A depth camera looks out of the right side of a serving robot's head through this pane, which also keeps out splashes and hides the camera from guests. The head is a surface of revolution whose radius falls from 213.5 mm at 735 mm above the floor to 210.5 mm at 757 mm and 201 mm at 779 mm; the opening is a round-ended slot, 116.5 × 21.5 mm, centred 57 degrees right of front at 752 mm, with a 2.75 mm wide bonding ledge 1.6 mm below the outer surface. The opening's walls run straight out to the robot's right. The camera's view is 127 × 80 degrees, tilted 4 degrees down; the lens farther from the pane sits 750 mm above the floor and, at that height, about 17 mm behind the ledge's face. The head's lower edge is rolled, up to about 736 mm above the floor. Inside the ledge 111 × 16 mm stays clear for the camera, and the pane should lie flush with the head and be wiped daily. The yearly need is 3,000.

A flat pane won't do here. Over a 116 mm chord, a head of about 211 mm radius bulges 211 − √(211² − 58²) = 8 mm, and the surface also curves from top to bottom. So the pane is moulded to the head's own surface instead of cut from sheet.

I choose smoked polycarbonate: the camera sees through it, guests hardly see in, and it stands knocks. Bare polycarbonate would soon be scratched by daily wiping, so the outside gets a clear hard coat. The thickness is an even 1.5 mm, which leaves 0.1 mm for adhesive above the ledge and keeps the outside nearly flush. Even thickness also avoids a lens effect.

The outline is a slot of 116 × 33 mm, 0.25 mm smaller all round than the opening I ask for below. Its edge, like the opening's walls, runs straight out to the robot's right, 90 − 57 = 33 degrees off the way the pane faces, and widens outward by about 1 degree a side. The mould must open along that line, and the pane goes into the opening along it too; moved the way it faces, it would catch at its front end. It has no clips or holes; the bond on the ledge holds it.

The pane is 12 mm taller than the brief's opening would take, because that opening trims the camera's view. Its clear 16 mm reach from 744 to 760 mm above the floor. As the head leans in toward its top, the ledge's face is 14.5 mm ahead of the farther lens at the upper edge and 18 mm at the lower. That lens sees atan(10/14.5) = 35 degrees up and atan(6/18) = 18 degrees down, which is 53 of the 80 degrees. The whole view is 36 degrees up and 44 down, so nearly all that is missing lies below.

If the opening only grew downward, it would cut well into the head's rolled edge. So the camera must go up 4 mm, which puts this lens at 754 mm. It then needs 18.5 × tan 44° = 18 mm clear below it and 13 × tan 36° = 9.5 mm above, so the clear part must reach from 736 to 764 mm. With the ledge round it, that makes the pane 33 mm tall, with its middle at 750 mm. Its lowest 3 mm follow the start of the roll, which has a radius of 10 mm; otherwise they would stand up to 10 − √(10² − 3²) = 0.5 mm proud. The slot's round front end still trims two corners of this lens's view.

Three neighbours have to suit. I ask the head cover's designer for an opening of 116.5 × 33.5 mm with its middle at 750 mm, and for a ledge that stays 1.6 mm below the surface along the roll too. I ask the camera bracket's designer to raise the camera by the 4 mm. The head cover's screw tab above the camera has only about 2 mm to spare, so I ask for that tab, and for its pad on the frame inside the head, to go up 4 mm as well.

The part in FreeCAD (millimetres):

```python
"""Right window."""

import math
import FreeCAD as App
import Part
from FreeCAD import Vector

BODY = [(205, -40), (209, 100), (210, 190), (210, 250), (206.5, 320), (200, 385), (195, 440), (193, 520), (192.5, 590), (194, 636), (200, 669), (208.5, 701), (213.5, 735), (210.5, 757), (201, 779), (188, 800)]
EYE_ANGLE, EYE_R, EYE_Z, EYE_W, EYE_H = 57, 205, 750, 116, 33  # camera windows, either side of the front; EYE_R reaches their chord
PANE = 1.5
CEILING_Z, CEILING_SLOPE = 723.5, 1.3  # the head's underside: its height at the middle, and its rise to the front in degrees
ROLL_OUT = 10  # radius of the head's rolled lower edge


def slope(degrees):
    return math.tan(math.radians(degrees))


def polar(radius, degrees, aside=0):
    """A place in plan: the angle runs from the front toward the right, aside runs the same way."""
    s, c = math.sin(math.radians(degrees)), math.cos(math.radians(degrees))
    return radius * s + aside * c, radius * c - aside * s


def barrel(inset=0):
    """The body's figure of revolution."""
    line = Part.BSplineCurve()
    line.interpolate([Vector(r, 0, z) for r, z in BODY])
    length = line.length()
    points = []
    for k in range(41):
        point, along = line.getD1(line.parameterAtDistance(length * k / 40, line.FirstParameter))
        along.normalize()
        points.append(point + Vector(-along.z, 0, along.x) * inset)
    side = Part.BSplineCurve()
    side.interpolate(points)
    bottom, top = points[0], points[-1]
    rest = Part.makePolygon([top, Vector(0, 0, top.z), Vector(0, 0, bottom.z), bottom])
    profile = Part.Face(Part.Wire([side.toShape()] + rest.Edges))
    return profile.revolve(Vector(0, 0, 0), Vector(0, 0, 1), 360)


def head(inset=0):
    """The part of the head round the window, with its lower edge rolled."""
    corners = [Vector(0, 0, 0), Vector(*polar(300, EYE_ANGLE + 25)), Vector(*polar(300, EYE_ANGLE - 25))]
    wedge = Part.Face(Part.makePolygon(corners + corners[:1])).extrude(Vector(0, 0, 50))
    wedge.Placement = App.Placement(Vector(0, 0, CEILING_Z + inset), App.Rotation(Vector(1, 0, 0), CEILING_SLOPE))
    part = barrel(inset).common(wedge)
    ceiling = min(part.Faces, key=lambda f: f.CenterOfMass.z)
    return part.makeFillet(ROLL_OUT - inset, [e for e in ceiling.Edges if not isinstance(e.Curve, Part.Line)])


def eye(grow=0):
    """The right camera window's outline; it runs out sideways, with draft."""
    out = Vector(*polar(1, EYE_ANGLE))
    along = Vector(-out.y, out.x, 0)
    half = along * ((EYE_W - EYE_H) / 2)
    outlines = []
    for run in (-25, 110):
        wider = 2 * (grow + run * slope(1))
        radius = (EYE_H + wider) / 2
        middle = out * EYE_R + Vector(run, 0, EYE_Z)
        up = Vector(0, 0, radius)
        a, b = middle - half - up, middle + half - up
        c, d = middle + half + up, middle - half + up
        outlines.append(Part.Wire([
            Part.LineSegment(a, b).toShape(),
            Part.Arc(b, middle + half + along * radius, c).toShape(),
            Part.LineSegment(c, d).toShape(),
            Part.Arc(d, middle - half - along * radius, a).toShape(),
        ]))
    return Part.makeLoft(outlines, True, True)


def make_right_window():
    return eye().common(head()).cut(head(PANE))


result = make_right_window()
Part.show(result)
```
